This is the striking surface of a quiet 10 in drum pad, so air has to pass through it. It lies on a round edge of 1.5 mm radius and 250 mm outside diameter; taking the top of that edge as zero, its border goes down into a resin-filled channel between radii 128 and 131 mm, open at −4.5 mm and with its floor at −8.5 mm. The channel is pulled down with up to 1,200 N in all, sticks strike with 50 N, and 40,000 are needed a year.

An open weave lets the air through where a film would push it. Polyester is strong and can be set by heat, so the weave is stretched hot over a forming pad and then trimmed.

The downward pull is 1,200 N round a 247 mm circle, or 1.5 N per mm. On a collar that falls at 44° this puts 2.2 N per mm into the cloth, about 4.5 MPa over its 0.5 mm thickness.

The collar is formed in advance, so the cloth reaches the channel without folds. It follows the edge with the same 1.5 mm radius, falls at 44° and turns upright at a radius of 128.8 mm, just at the channel's mouth. The upright hem runs 3.5 mm into the channel and ends 0.5 mm above the floor, so resin surrounds it on both sides and below.

CAD program (CadQuery, mm):

```python
"""Mesh: an open weave, drawn as a plain sheet. The top of the round edge, the brief's zero, is at z = 68."""

from math import radians, tan
import cadquery as cq

WALL = 3
SHELL_R, EDGE_Z = 125, 68  # the bearing edge for a standard 10 inch head
MESH_T, COLLAR_ANGLE, HEM_R, HEM_Z = 0.5, 44, 128.8, 60


def outline(*corners):
    """A face through corners (x, y), or (x, y, radius) where they are rounded."""
    points = [c[:2] for c in corners]
    face = cq.Sketch().polygon(points + points[:1])
    for x, y, radius in (c for c in corners if len(c) == 3):
        face = face.reset().vertices(cq.selectors.NearestToPointSelector((x, y, 0))).fillet(radius)
    return face.reset()


def turned(*corners):
    """The solid of a half section (r, z) about z."""
    return cq.Workplane("XZ").placeSketch(outline(*corners)).revolve(360, (0, 0, 0), (0, 1, 0))


def mesh_face(t):
    """Corners of the mesh, t outside its inner face: over the bearing edge and down into the channel."""
    fall = radians(COLLAR_ANGLE)
    top = SHELL_R - WALL / 2 + (WALL / 2 + t) * tan(fall / 2)
    knee_z = EDGE_Z + t - (HEM_R + t - top) * tan(fall)
    return [(0, EDGE_Z + t), (top, EDGE_Z + t, WALL / 2 + t), (HEM_R + t, knee_z, 1 + t), (HEM_R + t, HEM_Z)]


result = turned(*mesh_face(MESH_T), *mesh_face(0)[::-1])
```
